The plastic tail panel of a small vehicle is screwed to steel posts that stand some way in front of it. This part bridges the gap at one screw.

- The panel is crowned. At the screw its inner face is square to a line that leans 6.9° outward from the vehicle's length.
- Measured along that line, the post's flat face is 43 mm from the panel.
- The post is a 40 mm square tube with a 2 mm wall. Its corners have a 4 mm radius, so its face is flat for 16 mm either side of the middle. The line meets its face 6.5 mm outboard of the post's middle.
- An M6 × 16 screw with a 1.6 mm washer comes through the 3 mm panel, along the line.
- The screw is tightened to only 1 N m, as the panel must slide when it warms.
- The part joins the welded frame before coating. Outdoor damp.
- 800 a year.

The screw has to stand square to a curved panel, while the post's face is square to the vehicle. One of the part's ends must make up the 6.9°. I put the mitre at the post: the foot then lies flat for welding, and the outer end stays square to the screw, so the panel rests on a full ring.

A 16 mm round bar leaves 5 mm of steel round the M6 thread. Its foot reaches 14.6 mm from the post's middle and so stays on the flat of the face, with 1.4 mm to spare. A 2 mm fillet weld, as thick as the post's wall, runs just 0.6 mm onto the rounded corner, which has fallen by less than 0.1 mm there. The load is a share of a light panel, so S235 is ample and welds to the frame without trouble.

The bar is sawn once square and once at the mitre, 43 mm long on its axis, then drilled and tapped right through. The screw uses about 11 mm of the thread. The thread is masked while the frame is powder coated.

The part in OpenSCAD (millimetres):

```openscad
// Tail boss.

$fn = 96;

WALL = 3;
CROWN = 2700;
TAIL = 985;
TAIL_SCREW_X = 322;
TUBE = 40;
PORTAL_Y = [-945, 900];
PILLAR_D = 16;

HALF = TUBE / 2;
REAR_FACE = PORTAL_Y[1] + HALF;

base_y = REAR_FACE;
d = PILLAR_D;
bore = 6;
stock = 90;
eps = 0.01;

// The crowned face leans away from the flat rear face at the screw.
lean = asin(TAIL_SCREW_X / CROWN);
top_y = TAIL - CROWN + (CROWN - WALL) * cos(lean);
length = (top_y - base_y) / cos(lean);  // along the axis

// Holes from each start along -z.
module drill(d, starts, depth) {
    for (p = starts)
        translate(p)
            translate([0, 0, -depth - eps])
                cylinder(d = d, h = depth + 2 * eps);
}

module pillar() {
    difference() {
        translate([0, 0, -stock])
            cylinder(d = d, h = stock);

        // Slanted foot, flat on the rear face.
        translate([0, 0, -length])
            rotate([0, lean, 0])
                translate([-2 * d, -2 * d, -stock])
                    cube([4 * d, 4 * d, stock]);

        drill(bore, [[0, 0, 0]], stock);
    }
}

pillar();
```
